- Two of these hold a small tray of fuses and switchgear across a robot's hull, one on each side wall.
- Heights are from the ground, distances from the hull's middle plane.
- The steel side wall's inner face is at 96 mm.
- The tray is 3 mm thick, and its underside lies at 282 mm. Its edge is at 78 mm, with two 5.5 mm holes at 72 mm, 37 mm apart lengthwise, for M5 × 8 screws put in from above.
- A drive chain passes below, with its top at 271 mm.
- Load: under 1 kg of equipment, and up to 200 N on one side when a fitter leans on the tray.
- There is no room for a spanner under the tray.
- The hull is painted after welding. 300 pieces a year.

With a chain 11 mm under the tray and no access from below, the threads have to be in the ledge itself. A flat piece of 4 mm S235 does this. It is laser-cut, tapped M5 and welded to the wall before painting. Both threads are plugged while the hull is painted, as paint in them would jam the screws.

It reaches from the wall at 96 mm to 66 mm, so the tray overlaps it by 12 mm and the holes lie in the middle of the overlap. At 52 mm long it leaves 7.5 mm beyond each hole centre.

The screws pass 3 mm of tray and 4 mm of ledge and stand out 1 mm below, still 6 mm above the chain. A bent angle would need a leg on the wall and gain nothing here: 200 N at 24 mm from the wall gives 4,800 N mm / 139 mm³ = 35 MPa.

The model, in OpenSCAD:

```openscad
// Switch ledge. x is the distance from the hull's middle plane; z = 0 is the upper face, 282 mm above the ground, and y = 0 lies midway between the holes.

$fn = 96;

PLATE = 4;
HULL_X = 100;
WALL_T = 4;
WALL_X = HULL_X - WALL_T;
SWITCH_LEDGE_X = 66;
SWITCH_TRAY_SCREWS = [[72, 259], [72, 296]];

middle = (SWITCH_TRAY_SCREWS[0].y + SWITCH_TRAY_SCREWS[1].y) / 2;

// A rectangle from u[0] to u[1] and v[0] to v[1].
module window(u, v) {
    translate([u[0], v[0]])
        square([u[1] - u[0], v[1] - v[0]]);
}

module circles(d, spots) {
    for (spot = spots)
        translate(spot)
            circle(d = d);
}

translate([0, 0, -PLATE])
    linear_extrude(height = PLATE)
        difference() {
            window([SWITCH_LEDGE_X, WALL_X], [-26, 26]);
            circles(5, [for (p = SWITCH_TRAY_SCREWS) [p.x, p.y - middle]]);
        }
```
